A robot car on two driven wheels leans on a loose steel ball at its front or rear. Design the seat that holds such a ball under the deck. Datum: the deck's underside, on the ball's vertical axis; mm.

- Ball: 12 diameter, free to roll any way, lowest point 13 below the deck when loaded.
- Deck: 1.6 thick, with 2.3 holes at x = ±8.
- Sensors hang from the deck from 9.5 away in y.
- The floor is about 13 below the deck, and the car slides over mats 1.5 thick; the seat must not touch them.
- Load: up to 1.8 N on the ball.
- The ball must stay in when the car is lifted, and go in by hand.
- 12,000 a year, indoors.

The ball slides in its seat as it rolls, so the seat is acetal, which runs dry against steel. It is injection moulded.

A 1 mm roof under the deck puts the ball's lowest point at 1 + 12 = 13 mm. The cup is 14.8 mm across and 10.6 deep, so its rim stays 2.4 mm above the ball's lowest point and clears a 1.5 mm mat. The ball has 0.1 mm of play all round.

Two lips, each 4 mm wide, stand 0.35 mm inside the ball's radius. The ball snaps past them and can't fall out. They sit on the two sides without screw bosses, where the wall can give. The mould reaches them through windows in the roof, so it needs no slides. Four slits run down from the roof and stop at a closed rim.

The bosses at ±8 mm are 7 mm high, with 1.6 mm pilot holes for 2 mm tapping screws.

The model, in build123d:

```python
"""Caster seat. Hangs under the deck, which is z = 0."""

import math
from build123d import *

DOWN = (Align.CENTER, Align.CENTER, Align.MAX)
SIDES = (-1, 1)  # left, right
DRAFT = 0.6  # degrees, on ribs and in pockets
SHUT_DRAFT = 2.2  # degrees, where the halves of a mould close on each other
TAPPER_PILOT = 1.6
MOTOR_H = 10
WHEEL_D = 42
AXLE_Z = WHEEL_D / 2
DECK_T = 1.6
LOWER_TOP = AXLE_Z - MOTOR_H / 2
LOWER_Z = LOWER_TOP - DECK_T
CASTER_SCREW_X = 8
BALL_D = 12
CASTER_LIFT = 1.4
SEAT_D, SEAT_H, SEAT_EDGE, SEAT_SLIT, SEAT_SLIT_H = 14.8, 10.6, 0.5, 2, 7
SEAT_BOSS_D, SEAT_BOSS_H = 4.4, 7
BALL_PLAY, LIP, LIP_W = 0.1, 0.35, 4
SEAT_ROOF = LOWER_Z - CASTER_LIFT - BALL_D


def slope(degrees):
    return math.tan(math.radians(degrees))


def pilot_hole(deep):
    """What a drafted core pin leaves for a 2 mm tapping screw, from z = 0 down."""
    taper = deep * slope(DRAFT) / 2
    with BuildPart() as hole:
        Cone(TAPPER_PILOT / 2 - taper, TAPPER_PILOT / 2 + taper, deep, align=DOWN)
    return hole.part


def seat_slits():
    """Four slits above the caster's closed rim, as the blades of the mould that form them."""
    with BuildPart() as slits:
        with BuildSketch(Plane.XY.offset(-SEAT_SLIT_H)):
            with PolarLocations((BALL_D + SEAT_D) / 4, 4, start_angle=45):
                Rectangle((SEAT_D - BALL_D) / 2 + 0.6, SEAT_SLIT)
        extrude(amount=SEAT_SLIT_H, taper=-SHUT_DRAFT)
    return slits.part


def lip_windows():
    """The two blades of the mould that reach through the caster's roof to form the lips"""
    bore, ball, lip = BALL_D / 2 + BALL_PLAY, -SEAT_ROOF - BALL_D / 2, BALL_D / 2 - LIP
    with BuildPart() as windows:
        with BuildSketch(Plane.XZ):
            Polygon((lip, ball - 2.4), (bore + 0.04, ball - 1.58), (bore + 0.14, 0), (lip - 1, 0), (lip - 0.5, ball - 2.4), align=None)
        revolve(axis=Axis.Z)
        with BuildSketch(Plane.XZ):
            Polygon((-LIP_W / 2, ball - 2.7), (LIP_W / 2, ball - 2.7), (LIP_W / 2 + 0.5, 0), (-LIP_W / 2 - 0.5, 0), align=None)
        extrude(amount=SEAT_D, both=True, mode=Mode.INTERSECT)
    return windows.part


bore, ball = BALL_D / 2 + BALL_PLAY, -SEAT_ROOF - BALL_D / 2
lip, mouth = BALL_D / 2 - LIP, bore + (SEAT_H + ball) * slope(DRAFT)
root = bore - BALL_D / 2 * slope(DRAFT)
with BuildPart() as lips:
    with BuildSketch(Plane.XZ):
        Polygon((mouth + 0.2, -SEAT_H), (mouth + 0.2, ball - 1.6), (bore + 0.03, ball - 1.6), (lip, ball - 2.4), (lip, ball - 2.7), (mouth - 0.1, -SEAT_H), align=None)
    revolve(axis=Axis.Z)
    with BuildSketch():
        Rectangle(LIP_W, SEAT_D)  # on the two sides that the bosses don't stiffen
    extrude(amount=-SEAT_H, mode=Mode.INTERSECT)
with BuildPart() as seat:
    with BuildSketch():
        Circle(SEAT_D / 2 + SEAT_H * slope(DRAFT))
    extrude(amount=-SEAT_H, taper=DRAFT)
    chamfer(seat.edges().group_by(Axis.Z)[0], SEAT_EDGE)
    with BuildSketch():
        SlotCenterToCenter(2 * CASTER_SCREW_X, SEAT_BOSS_D)
    extrude(amount=-SEAT_BOSS_H, taper=DRAFT)
    with Locations((0, 0, -SEAT_ROOF)):
        Cone(mouth, root, SEAT_H - SEAT_ROOF, align=DOWN, mode=Mode.SUBTRACT)
    add(seat_slits(), mode=Mode.SUBTRACT)
    add(lips.part)
    add(lip_windows(), mode=Mode.SUBTRACT)
    with Locations(*[(i * CASTER_SCREW_X, 0) for i in SIDES]):
        add(pilot_hole(SEAT_BOSS_H), mode=Mode.SUBTRACT)

result = seat.part
```
